This is the hinge barrel by which a harvester head hangs in its hanger and tilts through 100 degrees. A 25 mm pin runs through it, between hanger faces 254.1 mm apart. The barrel lies across the back of a beam 101.6 mm wide, its corners rounded to 12 mm, centred on it, with the pin's axis 25.4 mm behind the beam's face. The pin turns in two bronze bushes, 30 mm outside and 25 mm long, with flanges 40 mm across and 2 mm thick that run against the hanger. Tree, head and tilt cylinder together load the two ends with up to 43 kN. Grease must reach both bushes in mud and rain. The yearly need is 150.

With the axis 25.4 mm off the beam, a tube of 50.8 mm outside diameter lies directly against it and can be welded along it. I cut it to 249.1 mm, which leaves room for both flanges and 1 mm of end play.

The flat of the beam, and with it the tube's support, ends 38.8 mm from the middle, where the rounded corners begin. Each bush takes 21.5 kN about 73 mm outside that, or 1.57 kN m. With a 28.6 mm bore, the tube sees about 136 MPa there, so S355 has ample margin. The bushes see about 34 MPa.

Thick tube needs turning only at its ends. The seats are 30 mm across and 26 mm deep, 1 mm deeper than the bushes. They are finished after welding, so that the two line up. The rest of the bore stays clear of the pin and holds grease, fed by one M6 nipple hole at mid-length.

The model, in build123d:

```python
"""Tilt tube. z runs along the pin from the tube's middle; x points away from the beam, and so does the nipple hole."""

import math
from build123d import *

T8 = 7.94
BOSS_PLAY = 1
BOSS_BORE = 28.575
BUSH_D = 30
BUSH_L = 25
BUSH_FLANGE = 2
TILT_TUBE_D = 50.8
HANGER_X = 135


def outline(corners):
    """A polygon; a third number rounds that corner."""
    with BuildSketch() as sketch:
        Polygon(*[c[:2] for c in corners], align=None)
        for x, y, radius in (c for c in corners if len(c) > 2):
            fillet(sketch.vertices().sort_by_distance((x, y, 0))[0], radius)
    return sketch.sketch


def turned(profile):
    """The half section (radius, z) of a round piece."""
    return Plane.XZ * outline(profile)


def bore(at, along, diameter, depth, point=False):
    """A blind hole, flat or with a drill's point."""
    tip = diameter / 2 / math.tan(math.radians(59)) * point
    section = turned([(0, 0), (diameter / 2, 0), (diameter / 2, depth), (0, depth + tip)])
    revolve(Plane(at, z_dir=along) * section, Axis(at, along), mode=Mode.SUBTRACT)


def boss_profile(outside, gap, stock=0):
    """stock: what is left in the bushes' seats until the boss has been welded in."""
    length = gap - 2 * BUSH_FLANGE - BOSS_PLAY
    r, seat, through, deep = outside / 2, BUSH_D / 2 - stock, BOSS_BORE / 2, BUSH_L + 1
    mouth = [(through, deep), (seat, deep), (seat, 1 + stock), (BUSH_D / 2 + 1, 0), (r - 1, 0), (r, 1)]
    return [*((x, z - length / 2) for x, z in mouth), *((x, length / 2 - z) for x, z in mouth[::-1])]


TILT_GAP = 2 * (HANGER_X - T8)
outside = TILT_TUBE_D
gap = TILT_GAP

with BuildPart() as piece:
    revolve(turned(boss_profile(outside, gap)), Axis.Z)
    bore((outside / 2, 0, 0), (-1, 0, 0), 6, outside / 2)  # M6 for the grease nipple

result = piece.part
```
